One of two plates that carry a gantry's cross beam, this one decides where the beam sits and that it is square; the other follows. It stands on a foot plate 132 mm wide. Measure sideways from the foot's middle, inward being negative, and upward from its top. The foot has M6 screws at −40, 0 and 40 mm and dowels at ±20 mm, in line with the middle of the plate's thickness. The beam, 120 mm high, lies against the back face from 34 to 154 mm up. Its M5 screws come from the beam's side at 33, −31 and −95 mm, 43.5 and 144.5 mm up. Two braces stand against the front at ±40 mm, with M6 threads 30, 70 and 126 mm up. The beam brings 220 N down and 40 N m that tips it backward. One per gantry, 100 a year.

Both faces have to be flat and parallel, so I mill the upright from 6061-T6 tooling plate, 12 mm thick, and anodise it. That leaves 3 mm of metal each side of the M6 threads in its lower edge.

It is 178 mm wide: level with the foot outside, and 112 mm inward, which puts 17 mm of plate beyond the last beam screws. The height is 150 mm, 5.5 mm above the upper row.

The beam's six M5 screws are tapped right through. Two pressed dowels stand between them, one in each row, 64 mm apart sideways and 101 mm in height. Such a long diagonal holds the beam's angle well.

The braces are screwed on from the back, where the beam has to lie flat, so those M6 heads sink 6.5 mm. Alone the plate would lean about 2 mrad under 40 N m; the braces carry that moment.

The model, in OpenSCAD:

```openscad
// Wide upright.

$fn = 96;

MOUNT_X = 50.5;
MOUNT_Y = [35, 99, 163, 557, 621];
MOUNT_DOWELS = [[-MOUNT_X, 131], [MOUNT_X, 67]];
CARRIAGE_TOP = 78;
SPAN = 540;
FOOT_W = 132;
PLATE_T = 12;
SINK_M6 = 6.5;
UPRIGHT_H = 150;
UPRIGHT_REACH = 112;
UPRIGHT_DOWEL_X = 20;
GUSSET_X = 40;
GUSSET_BACK_SCREWS = [30, 70, 126];
BEAM_X = 338;  // the beam's outer end and mid-height, from the gantry's middle and underside
BEAM_Z = 184;
THREAD_PITCH = 1;  // M6
CLEARANCE = 6.6;
COUNTERBORE = 11;
REAM_BEVEL = 0.3;
DOWEL_L = 12;
DOWEL_PRESS = 4.98;
DOWEL_SLIP = 5.03;
FOOT_TOP = CARRIAGE_TOP + PLATE_T;
SIDES = [-1, 1];
CORNER_R = 1;
eps = 0.01;

middle = SPAN / 2;

function under_beam(places) =
    [for (p = places) if (BEAM_X - p[1] > 0)
        [BEAM_X - p[1] - middle, PLATE_T, BEAM_Z - FOOT_TOP - p[0]]];

// Holes have their mouth at z = 0 and run up along +z.
module drill(d, depth) {
    translate([0, 0, -eps]) cylinder(d = d, h = depth + eps);
}

module ream(d, depth) {
    drill(d, depth);
    translate([0, 0, -eps])
        cylinder(r1 = d / 2 + REAM_BEVEL + eps, r2 = d / 2, h = REAM_BEVEL + eps);
}

module counterbore(depth, sink) {
    drill(CLEARANCE, depth);
    drill(COUNTERBORE, sink);
}

// Places a hole in the back face, running to the front.
module from_back(mouth) {
    translate(mouth) rotate([90, 0, 0]) children();
}

module upright_outline() {
    hull() {
        translate([-UPRIGHT_REACH, 0])
            square([UPRIGHT_REACH + FOOT_W / 2, UPRIGHT_H - CORNER_R]);
        for (x = [-UPRIGHT_REACH + CORNER_R, FOOT_W / 2 - CORNER_R])
            translate([x, UPRIGHT_H - CORNER_R]) circle(r = CORNER_R);
    }
}

module upright_holes() {
    // beam
    for (mouth = under_beam([for (s = SIDES, y = MOUNT_Y) [s * MOUNT_X, y]]))
        from_back(mouth) drill(5, PLATE_T + eps);

    // gusset
    for (s = SIDES, z = GUSSET_BACK_SCREWS)
        from_back([s * GUSSET_X, PLATE_T, z]) counterbore(PLATE_T + eps, SINK_M6);

    // foot
    for (x = [-GUSSET_X, 0, GUSSET_X])
        translate([x, PLATE_T / 2, 0]) {
            drill(6, 13);
            drill(6 - THREAD_PITCH, 13 + 2 * THREAD_PITCH);
        }

    // foot dowel
    for (s = SIDES)
        translate([s * UPRIGHT_DOWEL_X, PLATE_T / 2, 0]) {
            ream(DOWEL_SLIP, DOWEL_L / 2 + 1);
            drill(round(DOWEL_SLIP) - 0.2, DOWEL_L / 2 + 2);
        }

    // beam dowel
    for (mouth = under_beam(MOUNT_DOWELS))
        from_back(mouth) ream(DOWEL_PRESS, PLATE_T + eps);
}

difference() {
    translate([0, PLATE_T, 0]) rotate([90, 0, 0])
        linear_extrude(height = PLATE_T) upright_outline();
    upright_holes();
}
```
